- This ring carries the magnets of an outrunner motor and closes their magnetic circuit. It spins at 15,500 rpm.
- Datum: the stator's lower face, on the motor's axis.
- Stator: 28 mm across, 12 mm high. The gap to the magnets is 0.2 mm.
- Fourteen magnets, 1 mm thick and 12 mm high, level with the stator, are bonded inside the ring. Each weighs 0.44 g. The flux of each splits two ways round the ring, about 28 microwebers a side.
- A cap closes the top: its spigot, 30.37 mm across, reaches down from 14.2 to 10.5 mm and is bonded in. Below 12 mm it is cut into teeth, which stand between the magnets. Its shoulder rests on the ring at 14.2.
- Balancing putty, in dabs 1.6 mm high, needs a place inside below the magnets.
- Motor leads pass underneath, up to -4.3 mm.
- Open to damp and dust. 8,000 a year.

Stator, gap and magnets fix the bore at 28 + 2 x (0.2 + 1) = 30.4 mm. What remains to choose is the wall, and magnetism settles it. At 1.4 mm the flux passes 12 x 1.4 = 16.8 mm², so 28 microwebers make about 1.7 T. Mild steel carries that; a 1 mm wall would need 2.3 T and saturate.

Strength hardly matters. Each magnet pulls outward with 0.00044 x 0.0147 x 1,623² = 17 N, which the ring takes as a tension of a few megapascals.

The ring is turned from S235 tube, which wastes little metal and gives a true bore for the small gap. It is coated against rust.

It is 16.2 mm high. The lower edge hangs 2 mm below the magnets, which makes room for the putty and still clears the leads by more than 2 mm. A 0.3 mm chamfer at the top of the bore leads the cap's spigot in.

The model, in build123d:

```python
"""Flux ring. z = 0 lies 8.5 mm below the stator's lower face."""

from build123d import *

STATOR_D = 28
AIR_GAP = 0.2
MAGNET_T = 1
BELL_D, BELL_Z, RING_TOP = 33.2, 6.5, 22.7
RING_BORE = STATOR_D + 2 * (AIR_GAP + MAGNET_T)
EDGE = 0.3

with BuildPart() as ring:
    with BuildSketch(Plane.XY.offset(BELL_Z)):
        Circle(BELL_D / 2)
        Circle(RING_BORE / 2, mode=Mode.SUBTRACT)
    extrude(amount=RING_TOP - BELL_Z)
    chamfer(ring.faces().sort_by(Axis.Z)[-1].inner_wires()[0].edges(), EDGE)

result = ring.part
```
